A robot's counterbalance needs one block at the rod end of its cylinder, to join oil, gas vessels and fittings. Measure back from the block's front face.

- Cylinder: 75 across, thread M75 x 2 from 30 to 78. Its nose, 71 across with its own O-ring, ends at 20.
- Gland: a 62 mm spigot round a 35 mm rod enters 10 deep from the front, on six M8 screws on 81.
- Two gas accumulators, 134 across, with M18 x 1.5 studs 14 long. They must lie back along the cylinder.
- Two filling valves, M18 x 1.5.
- A pressure gauge and a rupture disc, M14 x 1.5 each.

All of them share the oil between cylinder end and gland. The disc is rated 350 bar, and the pressure swings with every stroke. Fitters must reach the valves and read the gauge. The yearly number is 2,000.

Pressure that swings for years calls for sound metal without pores, so the block is drop forged in C45: a round boss with two arms, 276 from end to end, 56 wide and 61 thick.

The accumulators set the arms' length. Half of 75 plus half of 134 is 104.5, so their ports sit 106 from the axis and clear the cylinder by 1.5.

The oil room lies between 10 and 20 behind the front. One 12 mm way is drilled from each arm's end into it, 16 behind the face. The accumulators' ways and those of gauge and disc all meet these two, and the filling valves close their outer ends. No hole needs an extra plug.

The boss is about 102 across round the 71 mm bore. At 350 bar its inner wall stands at about 100 MPa. The same pressure pulls the cylinder's thread with 105 kN; 27 mm of M75 holds that easily. The bore steps from 71 to 62 at 20, where the cylinder's nose lands.

CAD program (CadQuery, mm):

```python
"""Manifold. z runs forward along the cylinder's axis, with the block's front face at z = 372; the arms lie along y."""

import math
import cadquery as cq


def ring(pcd, count, start=0.0):
    angles = [math.radians(start + 360 * k / count) for k in range(count)]
    return [(pcd / 2 * math.cos(a), pcd / 2 * math.sin(a)) for a in angles]


FORGE_DRAFT = 5
PITCH = {8: 1.25, 14: 1.5, 18: 1.5}
CENTRE = [(0, 0)]
PLUG = 14  # ports of pressure gauge and rupture disc, M14 x 1.5
CYLINDER_END = 352
MANIFOLD_X = (311, 372)
MANIFOLD_D = 98
MANIFOLD_BAR = (276, 56)
OIL_WAY = 356
MANIFOLD_INSIDE = [
    (0, MANIFOLD_X[0]),
    (38.5, MANIFOLD_X[0]),
    (37.5, MANIFOLD_X[0] + 1),
    (37.5, 338),
    (38, 338),
    (38, 342),
    (36.5, 342),
    (35.5, 343),
    (35.5, CYLINDER_END),
    (32, CYLINDER_END),
    (31, CYLINDER_END + 1),
    (31, MANIFOLD_X[1] - 1),
    (32, MANIFOLD_X[1]),
    (0, MANIFOLD_X[1]),
]
ACCUMULATOR_OFFSET = 106


def tap(body, face, at, d, depth, sink=None):
    """Tapped holes with their core drilled two pitches deeper, and a spotface (diameter, depth) if wanted."""
    body = body.copyWorkplane(cq.Workplane(face))
    if sink:
        body = body.pushPoints(at).hole(*sink)
    return body.pushPoints(at).cboreHole(d - PITCH[d], d, depth, depth + 2 * PITCH[d])


def manifold_forging():
    """A round boss with two arms, its corners rounded, drafted both ways from the middle."""
    r, fillet = MANIFOLD_D / 2 + 3, 9
    x, y = MANIFOLD_BAR[1] / 2, MANIFOLD_BAR[0] / 2
    # the fillet between boss and arm leaves the arm at root and meets the boss at (tx, ty)
    root = math.sqrt((r + fillet) ** 2 - (x + fillet) ** 2)
    tx, ty = (x + fillet) * r / (r + fillet), root * r / (r + fillet)
    return (
        cq.Workplane("XY", origin=(0, 0, sum(MANIFOLD_X) / 2))
        .moveTo(tx, -ty)
        .threePointArc((r, 0), (tx, ty))
        .tangentArcPoint((x, root), relative=False)
        .lineTo(x, y - fillet)
        .tangentArcPoint((x - fillet, y), relative=False)
        .lineTo(fillet - x, y)
        .tangentArcPoint((-x, y - fillet), relative=False)
        .lineTo(-x, root)
        .tangentArcPoint((-tx, ty), relative=False)
        .threePointArc((-r, 0), (-tx, -ty))
        .tangentArcPoint((-x, -root), relative=False)
        .lineTo(-x, fillet - y)
        .tangentArcPoint((fillet - x, -y), relative=False)
        .lineTo(x - fillet, -y)
        .tangentArcPoint((x, fillet - y), relative=False)
        .lineTo(x, -root)
        .tangentArcPoint((tx, -ty), relative=False)
        .close()
        .extrude((MANIFOLD_X[1] - MANIFOLD_X[0]) / 2, both=True, taper=FORGE_DRAFT)
    )


block = manifold_forging()

# stepped bore
block = block.cut(
    cq.Workplane("XZ").polyline(MANIFOLD_INSIDE).close().revolve(360, (0, 0), (0, 1))
)

# accumulator ports and ways
bottom = cq.Plane((0, 0, MANIFOLD_X[0]), (1, 0, 0), (0, 0, -1))
accumulators = ring(2 * ACCUMULATOR_OFFSET, 2, 90)
block = tap(block, bottom, accumulators, 18, 16)
block = block.pushPoints(accumulators).hole(10, OIL_WAY - MANIFOLD_X[0])

# end and side ports, with their ways
for side in (1, -1):
    end = cq.Plane((0, side * MANIFOLD_BAR[0] / 2, OIL_WAY), (1, 0, 0), (0, side, 0))
    block = tap(block, end, CENTRE, 18, 19, sink=(28, 3))
    block = block.pushPoints(CENTRE).hole(12, 109)

    flank = cq.Plane((side * MANIFOLD_BAR[1] / 2, side * 80, OIL_WAY), (0, 1, 0), (side, 0, 0))
    block = tap(block, flank, CENTRE, PLUG, 15, sink=(26, 3))
    block = block.pushPoints(CENTRE).hole(6, 26)

# gland threads
top = cq.Plane((0, 0, MANIFOLD_X[1]), (1, 0, 0), (0, 0, 1))
block = tap(block, top, ring(81, 6), 8, 15)

result = block
```
